- Brings light from a row of LEDs to a straight line on the front of an outdoor car charger, and closes the slot there against rain.
- Datum: the inside face of the cover, to which the guide is bonded.
- The slot is 72 x 3 mm with round ends. It narrows to 2.95 mm through the 2.5 mm cover and goes on through a 2 mm front sheet, so the outer face is 4.5 mm in front of the datum.
- The guide must not stand proud of that face.
- The LEDs sit on a board whose face is 8.5 mm behind the datum. Leave at least 1.5 mm over the board for them.
- The line glows green. No load except a finger's push from outside.
- 20,000 a year.

Light has to cross 13 mm from board to front, and the same piece must shut the slot. A single bar of green PC does both. It is injection moulded in a polished mould.

The bar is 71.6 x 2.6 mm at the datum, which leaves 0.2 mm all round in the slot. It runs 4.1 mm forward and stops 0.4 mm under the outer face, out of reach of scratches. Behind, it runs 6.5 mm and ends 2 mm above the board. Both halves taper by 2°, so each draws cleanly from its side of the mould.

A 78 x 9 mm flange, 1.5 mm thick, lies against the inside of the cover. It gives the glue a band 3 mm wide all round the slot. It also takes a push from outside on the glue only, so the wide gluing band matters. The gate can sit on the flange's edge, where it stays hidden.

CAD program (CadQuery, mm):

```python
"""Light guide. z from the face that is bonded to the inside of the cover."""

import cadquery as cq

DEPTH = 82
FASCIA_T = 2
LINE_L = 72
LINE_W = 3
COVER_T = 2.5
COVER_Z = DEPTH - FASCIA_T
INSIDE_Z = COVER_Z - COVER_T
LIGHT_Z = 71


def up(z):
    return cq.Workplane("XY", origin=(0, 0, z))


def down(z):
    """Workplane that looks toward the back of the case (its x is mirrored)."""
    return cq.Workplane(cq.Plane((0, 0, z), (-1, 0, 0), (0, 0, -1)))


result = down(0).slot2D(LINE_L + 6, LINE_W + 6, 90).extrude(1.5, taper=1)
for plane, length in ((up(0), DEPTH - 0.4 - INSIDE_Z), (down(0), INSIDE_Z - LIGHT_Z)):
    result = result.union(
        plane.slot2D(LINE_L - 0.4, LINE_W - 0.4, 90).extrude(length, taper=2)
    )
```
